Design the cross-frame behind the cold-box bay of a flying-wing drone. Its front face is at y 80; x runs sideways from the centre line and z up from the wing's chord plane. The body's roof is about 55 up over the middle, and the section narrows to some 17 deep at x 240, where the root ribs stand. Each rib has an 8.15-high slot centred at z 1, 3.5 wide, in a web 0.8 thick.

Two 1 mm bay walls cross it at x 101 to 102, and two 1.5 mm roof rails end in it at x 55, above z 49. A 1.5 mm tray on its aft side has its underside at z 27. Under the tray stands the battery, its front face, 78 wide and 68 high, at y 82, with two stops behind it. Outboard of the walls, looms and an air hose run fore and aft through the frame, between x 116 and 132 and near x 188. Below, between the walls, a hatch gasket must seal against it at z -42.3. Each wing root pushes up or down with about 45 N, and the 1 kg box leans on it with up to 85 N in a tail landing. The bay is damp. Build rate: 100 a year.

One flat frame from root rib to root rib takes the wings' twisting moment straight across the body. I cut it by laser from 1.5 mm birch plywood and varnish it against damp. At this volume that needs no tooling, and the slots come with the outline.

Tabs 8 high at both ends enter the root ribs and set their angle. A 45 N push shears their 8 x 1.5 mm at under 4 MPa. But a tab's edge bears on only 1.5 x 0.8 mm of the rib's web, at 37.5 MPa, which would crush the plywood. So each tab is glued in with epoxy, thickened to fill the 1 mm gap on either side: its flanks (2 x 8 x 0.8 mm) and the frame's end above and below it (9 x 1.5 mm) give 26 mm2, which carry the push at 1.7 MPa. Keep the varnish off these faces. Slots 1.15 wide, open upward from the chord plane, half-lap it with the bay walls. Two more, 1.65 wide, take the roof rails, and two closed slots at x 24 either side take tabs on the tray.

The panel between the walls has no lightening holes, since it backs the box and separates the bay from what lies behind. The tray holds it at z 27, but its lower edge is free: under 85 N, spread evenly, that edge would bow by some 4 mm, so it comes to lean on the battery 0.5 behind it. It touches low down first, but even on the lowest 10 mm of the battery's face, 78 wide, 85 N is only 0.11 MPa, and the stops behind the battery take the push. Its lower edge is straight at z -42.3 for the gasket. Outboard of the walls, four windows let the looms and the hose through, and save mass. Their rims are 8 mm measured upright, and about 7 mm square to the sloping edges.

The model, in build123d:

```python
"""Rear bulkhead. It runs from root rib to root rib, and carries the wings' pitching moment.

It is drawn flat: x is the brief's x, y is the brief's z, and z runs forward from the aft face, which stands at the brief's y 81.5.
"""

import math
from functools import cache
from build123d import *

SKIN = 0.45
SEAM = 0.15  # bond line between upper and lower skins, in the chord plane
GLUE = 0.15  # bond line between skin and frame
HEEL = 0.7  # height of a trailing edge as trimmed
THINNING = {7: 0.7, 8: 0.5, 9: 0.7}  # the skin's share of its thickness at the corners of that edge
ROOT = 247  # seam between body and wing
TOP, BELLY = 56, 48
BODY = [
    (0, -252, 0, 643, 1.5, 1.5, 5, (202, 327, TOP, 0.25, 0.5), (164, 418, BELLY, 0.15, 0.7)),
    (51, -222, 0, 613, 1.5, 1.5, 3, (172, 297, TOP, 0.28, 0.48), (134, 388, BELLY, 0.15, 0.7)),
    (100, -191, 0, 532, 1.5, 1.5, 35, (141, 266, TOP, 0.32, 0.45), (103, 357, BELLY, 0.15, 0.72)),
    (158, -154, 0, 469, 1.5, 1.5, 4, (106, 229, TOP - 2, 0.38, 0.42), (102, 320, BELLY, 0.15, 0.72)),
    (230, -98, 0, 248, 4.2, 28, 3, (66, 80, 17.4, 0.5, 0.35), (66, 80, 12.3, 0.5, 0.35)),
    (239, -93, 0, 241, 4.2, 23, 0, (67, 81, 17.2, 0.5, 0.35), (67, 81, 12.1, 0.5, 0.35)),
    (ROOT - 0.2, -88, 0, 219, 4.2, 4.4, 0, (66, 80, 17, 0.5, 0.35), (66, 80, 12, 0.5, 0.35)),
]
PLATE, WALL = 1.5, 1
PLAY = 0.15  # in tabs and slots
BAY_HALF = 101  # inner face of the bay walls
FRONT_Y, REAR_Y, AFT_Y, TAIL_Y = -71, 80, 160, 255  # front faces of the four bulkheads
SKID_FRAME_Y = -25
FRAMES = {FRONT_Y: WALL, REAR_Y: PLATE, AFT_Y: PLATE, TAIL_Y: WALL, SKID_FRAME_Y: PLATE}
TAB, ROOT_TAB, ROOT_TAB_Z = 16, 8, 1
TRAY_Z = 27
RAIL_X, RAIL_Z = 55, 49
LAP = 7  # each skin laps the root rib by this
HATCH_FROM, HATCH_TO, HATCH_LIP, HATCH_R = -70, 145, 8, 5  # the opening, its rim and its corners
HATCH_PLY, HATCH_CORE = 0.4, 3
HATCH_T = 2 * HATCH_PLY + HATCH_CORE
GASKET_T = 3
GASKET_SQUEEZE = 1
RECESS = HATCH_T + GASKET_T - GASKET_SQUEEZE


def heading(angle):
    return Vector(math.cos(math.radians(angle)), math.sin(math.radians(angle)))


def poles(station, side):
    """The ten control points of one side of an aerofoil: nose curve, crest, tail curve, bevel and the trimmed edge."""
    x, y, skew, chord, edge, bevel, _, upper, lower = station
    knee, back, high, rise, run = upper if side > 0 else lower
    rest = chord - bevel - back
    outline = [(0, 0), (0, rise * high), (run * knee, high), (knee, high), (back, high), (back + 0.35 * rest, high),
               (back + 0.65 * rest, (high + edge) / 2), (chord - bevel, edge), (chord, min(edge / 2, HEEL)), (chord, 0)]
    return [Vector(x, y, z) + heading(90 + skew) * along for along, z in outline]


def inset(rows, wall):
    """The rows moved in, each in its own plane, so that the surface through them lies a wall further in."""
    moved = []
    for k, row in enumerate(rows):
        across, new = (row[-1] - row[0]).cross(Vector(0, 0, 1)).normalized(), []
        for i, p in enumerate(row):
            sides = [(b - a).cross(across).normalized() for a, b in ((row[max(i - 1, 0)], p), (p, row[min(i + 1, 9)])) if a != b]
            inward = sum(sides, Vector()).normalized()
            steps = [rows[j][i] - p for j in (k - 1, k + 1) if 0 <= j < len(rows)]
            slant = sum(min(math.hypot(1, s.dot(inward) / s.dot(across)), 2) for s in steps) / len(steps)
            new.append(p + inward * wall * slant / inward.dot(sides[0]) * THINNING.get(i, 1))
        moved.append(new)
    return moved


def toward(row, other, distance):
    """The row carried along the surface toward another, into a plane that far from its own."""
    across = (row[-1] - row[0]).cross(Vector(0, 0, 1)).normalized()
    return [p + (q - p) * (distance / abs((q - p).dot(across))) for p, q in zip(row, other)]


def panels(stations, side, wall=0, past=(0, 0)):
    """The surface as panels: two rows where it is ruled, three where a crease is blended. past lengthens its ends."""
    given = [poles(s, side) for s in stations]
    rows, groups = [given[0]], []
    for k in range(1, len(given)):
        blend, last = stations[k][6], len(rows) - 1
        groups.append([last, last + 1])
        if blend:
            rows += [toward(given[k], given[k - 1], blend), given[k], toward(given[k], given[k + 1], blend)]
            groups.append([last + 1, last + 2, last + 3])
        else:
            rows.append(given[k])
    rows = inset(rows, wall) if wall else rows
    rows[0], rows[-1] = toward(rows[0], rows[1], -past[0]), toward(rows[-1], rows[-2], -past[1])
    for a, b, c in (g for g in groups if len(g) == 3):
        rows[b] = [(p + 2 * q + r) / 4 for p, q, r in zip(rows[a], rows[b], rows[c])]
    return [[rows[k] for k in group] for group in groups]


def curves(p):
    return [Edge.make_bezier(*p[:4]), Edge.make_line(p[3], p[4]), Edge.make_bezier(*p[4:8])]


def lofted(sections):
    """One solid through groups of closed sections."""
    faces = [f for group in sections for f in Shell.make_loft(group, ruled=len(group) == 2).faces()]
    return Solid(Shell([Face(sections[0][0]), *faces, Face(sections[-1][-1])])).fix()


def whole_body(stations, wall, past=(0, 0)):
    """Both sides together, a wall inside the skins' outer faces."""
    def section(upper, lower):
        nose = Vector(upper[0].X, upper[0].Y)
        above = [nose] + [p + Vector(0, 0, SEAM / 2) for p in upper[1:]]
        below = [nose] + [Vector(p.X, p.Y, -p.Z - SEAM / 2) for p in lower[1:]]
        return Wire([*curves(above), Edge.make_line(above[7], below[7]), *curves(below)])
    sides = zip(panels(stations, 1, wall, past), panels(stations, -1, wall, past))
    return lofted([[section(*rows) for rows in zip(*groups)] for groups in sides])


WHOLE_BODY = [(-s[0], *s[1:]) for s in BODY[:0:-1]] + BODY


def hatch_outline(grow):
    """The hatch opening, grown all round."""
    with BuildSketch() as outline:
        with Locations((0, (HATCH_FROM + HATCH_TO) / 2)):
            RectangleRounded(2 * (BAY_HALF + grow), HATCH_TO - HATCH_FROM + 2 * grow, HATCH_R + grow)
    return outline.sketch


def recess(wall):
    """The hatch's seat in the belly, belly up: a flat floor inside a 45 degree bank."""
    grow, rise = HATCH_LIP + wall * math.tan(math.pi / 8), RECESS + wall + 1
    with BuildPart() as seat:
        loft([Pos(0, 0, BELLY - RECESS - wall) * hatch_outline(grow), Pos(0, 0, BELLY + 1) * hatch_outline(grow + rise)], ruled=True)
    return seat.part


@cache
def body_layer(depth):
    return whole_body(WHOLE_BODY, depth)


def symmetric(side):
    """The corners of an outline, from those of its port edge."""
    return [*((-x, y) for x, y in side), *side[::-1]]


@cache
def body_core():
    """The room for the frame inside the body shells."""
    with BuildPart() as core:
        add(body_layer(SKIN + GLUE))
        add(Pos(0, 0, -SEAM / 2) * Rot(0, 180, 0) * recess(SKIN + GLUE), mode=Mode.SUBTRACT)
    return core.part


def across_body(y):
    """The plane of a bulkhead whose front face is at y."""
    return Plane.XZ.offset(-y - FRAMES[y])


FLANGE_Z = RECESS - BELLY - SEAM / 2  # outer face of the hatch's rim
SLOT = PLATE + PLAY


def template(core, plane, start, end, rise=0):
    """The outline of a core in a plane, from start to end; rise takes it at a plate's other face."""
    cut = plane.offset(rise)
    blade = Face.make_rect(end - start, 200, Plane(cut.from_local_coords(((start + end) / 2, 0)), cut.x_dir, cut.z_dir))
    face = cut.to_local_coords(core.intersect(blade).faces()[0])
    return face if face.normal_at().Z > 0 else -face


def depth(face, x):
    """Bottom and top of an outline at x."""
    box = face.intersect(Edge.make_line((x, -100), (x, 100))).edges()[0].bounding_box()
    return box.min.Y, box.max.Y


def windows(face, spans, rim, corner):
    """Lightening holes that follow an outline, a rim inside it."""
    with BuildSketch() as holes:
        for start, end in spans:
            (a0, a1), (b0, b1) = depth(face, start), depth(face, end)
            Polygon((start, a0 + rim), (end, b0 + rim), (end, b1 - rim), (start, a1 - rim), align=None)
        fillet(holes.vertices(), corner)
    return holes.sketch


def both(spans):
    return [*spans, *((-end, -start) for start, end in spans)]


def plate(outline, thickness=PLATE):
    with BuildPart() as flat:
        extrude(outline, amount=thickness, dir=(0, 0, 1))
    return flat.part


def bulkhead(y, half, thin_face, tabs=(), spans=(), rails=False, keel=False):
    """Half-lapped into both bay walls or the keel too, with slots for the decks' tabs."""
    shape = template(body_core(), across_body(y), -half, half, thin_face)
    with BuildSketch() as outline:
        add(shape)
        with Locations(*symmetric([(BAY_HALF + WALL / 2, -PLAY / 2)])):
            Rectangle(WALL + PLAY, 60, align=(Align.CENTER, Align.MIN), mode=Mode.SUBTRACT)
        if keel:
            with Locations((0, -PLAY / 2)):
                Rectangle(SLOT, 60, align=(Align.CENTER, Align.MIN), mode=Mode.SUBTRACT)
        for x, z in tabs:
            with Locations((x, z + PLATE / 2)):
                Rectangle(TAB + PLAY, SLOT, mode=Mode.SUBTRACT)
        if rails:
            with Locations((RAIL_X, RAIL_Z - PLAY / 2), (-RAIL_X, RAIL_Z - PLAY / 2)):
                Rectangle(SLOT, 20, align=(Align.CENTER, Align.MIN), mode=Mode.SUBTRACT)
        if spans:
            add(windows(shape, both(spans), 8, 4), mode=Mode.SUBTRACT)
    return outline.sketch


TRAY_TABS = (24, -24)

with BuildSketch() as outline:
    add(bulkhead(REAR_Y, ROOT - LAP - 0.1, 0, [(x, TRAY_Z) for x in TRAY_TABS], [(115, 157), (165, 210)], rails=True))
    with Locations((0, FLANGE_Z)):  # down to the gasket
        Rectangle(2 * BAY_HALF - 0.6, 3, align=(Align.CENTER, Align.MIN))
    with Locations(*symmetric([(ROOT - LAP, ROOT_TAB_Z)])):  # the tabs that set the root ribs' incidence
        Rectangle(3, ROOT_TAB)

result = plate(outline.sketch)
```
